- Job: rear half of a double ball nut. Its balls pull it against a spacer, which keeps the preload.
- Datum: screw axis and the face on the spacer; lengths run rearward.
- Spacer: two loose half rings, bore 39 with its edges chamfered 0.8, outside 49.6, 6.56 thick. This body must centre them. Beyond them lies the front body's flat face.
- Two opposite keys, 6 wide and 3 high, undersides at radius 21.7, reach 7.25 in. An M3 countersunk screw holds each at 4.25.
- Track: 3.175 balls on a 32.6 circle, lead 5 right-hand, four circuits, 58 HRC or more. We can't grind threads or turn hard steel.
- Four deflectors enter from the bore: plug 10.1 across; foot 13.9 around by 10.3 along, top at radius 20.45.
- Rear wiper: 37.7 across, 5.7 wide, on two M3 dog-point screws 165° apart, 3 from the rear end.
- Passes freely through a 50 H7 bore; up to 55 long behind the datum.
- 40 kN toward the spacer. 3,000 a year.

Two loose half rings need something to sit on, so a spigot 38.8 across and 6 long stands out from the front face. It ends 0.56 short of the other body, so the spacer alone sets the distance. A 0.8 radius at its root avoids a sharp corner, and the chamfer in the spacer's bore clears it, so the half rings seat on the face.

The track rules out a quench, because nothing here can correct the groove afterwards. Tempered 31CrMoV9 is turned, grooved, nitrided and polished.

At 49.8 the outside clears the housing, and the body centres itself on the screw. The keyways are 6.02 wide with their floors at the keys' undersides, so the screws can pull the keys down. M3 threads continue inward from there.

The deflector seats step by a quarter turn and 6.25 mm, starting 12.75 from the face. That puts the nearest seat in line with a keyway at 19, 4 mm clear of the keyway's end. A recess 38 across and 6 deep takes the wiper, and its wall holds the two set screws.

The model, in build123d:

```python
"""Plain body."""

from math import cos, radians, sin, sqrt
from build123d import *

LEAD = 5
BALL_D = 3.175
TRACK_R = 16.3  # to the balls' centres
BORE = 33.2
ARCH_R = 1.72  # each flank of the gothic arch
CONTACT = 45  # degrees
BALL_PLAY = 0.01  # to each flank, in the nut and on the screw
CIRCUITS = 4  # in each body
ARCH_SHIFT = ARCH_R - BALL_D / 2 - BALL_PLAY
ARCH_IN, ARCH_ACROSS = ARCH_SHIFT * cos(radians(CONTACT)), ARCH_SHIFT * sin(radians(CONTACT))
ARCH_TOP = sqrt(ARCH_R**2 - ARCH_ACROSS**2) - ARCH_IN
FLAT_ANGLE = -15  # sets one wiper screw 15 degrees off from opposite the other
PLAIN_L = 46.5
BODY_D = 49.8
EDGE, END_CHAMFER = 0.3, 0.8
SPACER_BORE = 39
SPIGOT_D, SPIGOT_L, SPIGOT_R = SPACER_BORE - 0.2, 6, 0.8  # on the plain body: centres the spacer's halves and covers their split
KEY_ANGLES = (90, 270)
KEY_H, KEY_FLOOR = 3, 21.7
KEYWAY_W, KEYWAY_L = 6.02, 10  # 6 H9 in the plain body, where the keys are screwed down
ROOT_R = 0.5  # in the keyways' corners and on the keys' edges
KEY_SCREW_Z = 4.25
M3 = 3
SEAT_D, STAGGER = 10, 360 / CIRCUITS
SEAT_STEP = LEAD * (1 + 1 / CIRCUITS)
PLAIN_SEATS = [((180 + k * STAGGER) % 360, 12.75 + k * SEAT_STEP) for k in range(CIRCUITS)]
POCKET_L, POCKET_W, POCKET_TOP = 14, 10.6, 20.5  # each seat widens inside, for the deflector's oblong foot
RECESS_D = 38
RECESS_L, RECESS_R = 6, 0.8
REAR_SCREWS = (0, 180 - FLAT_ANGLE)
SET_SCREW_Z = 3


def polar(r, angle, z=0):
    return Vector(r * cos(radians(angle)), r * sin(radians(angle)), z)


def radial(r, angle, z):
    """A place on the nut's side, with its z pointing outward and its x along the nut."""
    return Plane(polar(r, angle, z), x_dir=(0, 0, 1), z_dir=polar(1, angle)).location


def on_track(angle, z=0):
    """The plane through the axis at a ball's centre: x outward, y along the nut."""
    return Plane(polar(TRACK_R, angle, z), x_dir=polar(1, angle), z_dir=polar(1, angle - 90))


def track(start, arc, z=0):
    """The helix of the balls' centres that passes angle 0 at height z, from start over arc degrees."""
    rise = LEAD / 360
    return Rot(Z=start) * Edge.make_helix(LEAD, rise * arc, TRACK_R, center=(0, 0, z + rise * start))


def groove_z(seats):
    """Where the ball groove of a body with these seats first passes angle 0."""
    angle, z = seats[0]
    return (z + LEAD / 2 - LEAD * angle / 360) % LEAD


def ball_groove(seats, length):
    """The turns of the gothic arch groove, which runs right through a body; each seat opens two neighbouring ones."""
    start = STAGGER / 2
    with BuildPart(mode=Mode.PRIVATE) as turn:
        with BuildSketch(on_track(start, LEAD * start / 360)):
            with BuildLine():
                foot = ARCH_R - ARCH_ACROSS
                RadiusArc((-ARCH_IN, foot), (ARCH_TOP, 0), ARCH_R)
                RadiusArc((ARCH_TOP, 0), (-ARCH_IN, -foot), ARCH_R)
                Line((-ARCH_IN, -foot), (-ARCH_IN, foot))
            make_face()
        sweep(path=track(start, 360), is_frenet=True)
    return [Pos(Z=groove_z(seats) + k * LEAD) * turn.part for k in range(-3, int(length / LEAD) + 1)]


def deflector_seats(seats):
    """A round hole for each plug, and the oblong pocket under it."""
    with BuildPart(mode=Mode.PRIVATE) as seat:
        with BuildSketch():
            SlotOverall(POCKET_L, POCKET_W, rotation=90)
        extrude(amount=-SEAT_D)
        Cylinder(SEAT_D / 2, 2 * SEAT_D)
    return [radial(POCKET_TOP, *place) * seat.part for place in seats]


def keyway(angle, z, width, floor):
    """Runs in from the end face at z; its other half lies in the air."""
    with BuildPart(mode=Mode.PRIVATE) as slot:
        with BuildSketch():
            SlotOverall(2 * KEYWAY_L, width)
        extrude(amount=2 * KEY_H)
        fillet(slot.edges().group_by(Axis.Z)[0], ROOT_R)
    return radial(floor, angle, z) * slot.part


outside, spigot, recess, bore, floor = BODY_D / 2, SPIGOT_D / 2, RECESS_D / 2, BORE / 2, PLAIN_L - RECESS_L
with BuildPart() as body:
    with BuildSketch(Plane.XZ) as section:
        Polygon((bore, -SPIGOT_L), (spigot, -SPIGOT_L), (spigot, 0), (outside, 0), (outside, PLAIN_L), (recess, PLAIN_L),
                (recess, floor), (bore, floor), align=None)
        fillet(section.vertices().sort_by_distance((recess, floor, 0))[0], RECESS_R)
        fillet(section.vertices().sort_by_distance((spigot, 0, 0))[0], SPIGOT_R)
        chamfer(section.vertices().group_by(Axis.X)[-1], END_CHAMFER)
        chamfer(section.vertices().group_by(Axis.Y)[0] + section.vertices().group_by(Axis.Y)[-1].sort_by(Axis.X)[:1], EDGE)
    revolve(axis=Axis.Z)
    for turn in ball_groove(PLAIN_SEATS, PLAIN_L):
        add(turn, mode=Mode.SUBTRACT)
    add(deflector_seats(PLAIN_SEATS), mode=Mode.SUBTRACT)
    add([keyway(a, 0, KEYWAY_W, KEY_FLOOR) for a in KEY_ANGLES], mode=Mode.SUBTRACT)
    with Locations(*[radial(outside, a, KEY_SCREW_Z) for a in KEY_ANGLES], *[radial(outside, a, PLAIN_L - SET_SCREW_Z) for a in REAR_SCREWS]):
        Hole(M3 / 2, outside / 2)

result = body.part
```
